Inside a piano stool's removable cushion is a stiff base that foam is glued to and cloth is stapled under. Please design it; we need 3,000 a year.

Datum: the floor of the seat's recess, on which it lies. The recess is 301 mm across, and the finished cushion 300. Foam must wrap the base's edge so that no hard corner is felt.

From below, an iron dish stands 3 mm above the datum and drops under it beyond radius 59. Its hub, 42 mm across, rises to 8 mm. Neither may touch the base.

Three 3.5 mm wood screws come up at radius 108, every 120 degrees from 0, and end 8 mm above the datum. Air leaves through six 6 mm holes in the seat at radius 105, every 60 degrees from 30. Staples are 8 mm long, in a 19 mm hem, for which the recess floor has a groove 3 mm deep from radius 120.5 outwards. A 100 kg player sits on top.

The screws go in 8 mm and the staples no deeper, so 9 mm plywood is the thinnest stock that keeps their points out of the foam. Plywood also holds staples all round, whichever way they cross the grain.

At 284 mm across it leaves 8 mm to the finished edge for foam and cloth.

The underside is hollowed 4 mm deep over 126 mm, which clears the dish by 1 mm and leaves 5 mm of wood above it. A 48 mm hole lets the hub through with 3 mm to spare all round. The full thickness remains outside the hollow, where the board rests on the seat and the screws bite.

Six 6 mm vents match those in the seat. Screw pilots are 2.5 mm. Every cut can be made from the underside, so the board is routed in one set-up.

The model, in OpenSCAD:

```openscad
// Cushion board.

$fn = 96;

cushion_screws = 3;
cushion_screw_r = 108;
vents = 6;  // too small for a finger
vent_d = 6;
vent_r = 105;
vent_angle = 30;
board_d = 284;
board_t = 9;
hollow_d = 126;  // room for the dish and its hub
hollow_depth = 4;
hub_hole_d = 48;
cushion_screw_pilot = 2.5;

eps = 0.01;

module polar_array(r, start, count) {
    for (i = [0 : count - 1])
        rotate([0, 0, start + i * 360 / count])
            translate([r, 0, 0])
                children();
}

module through_hole(d) {
    translate([0, 0, -eps])
        cylinder(d = d, h = board_t + 2 * eps);
}

module board() {
    difference() {
        cylinder(d = board_d, h = board_t, $fn = 360);

        translate([0, 0, -eps])
            cylinder(d = hollow_d, h = hollow_depth + eps, $fn = 240);
        through_hole(hub_hole_d);

        polar_array(vent_r, vent_angle, vents)
            through_hole(vent_d);

        polar_array(cushion_screw_r, 0, cushion_screws)
            through_hole(cushion_screw_pilot);
    }
}

board();
```
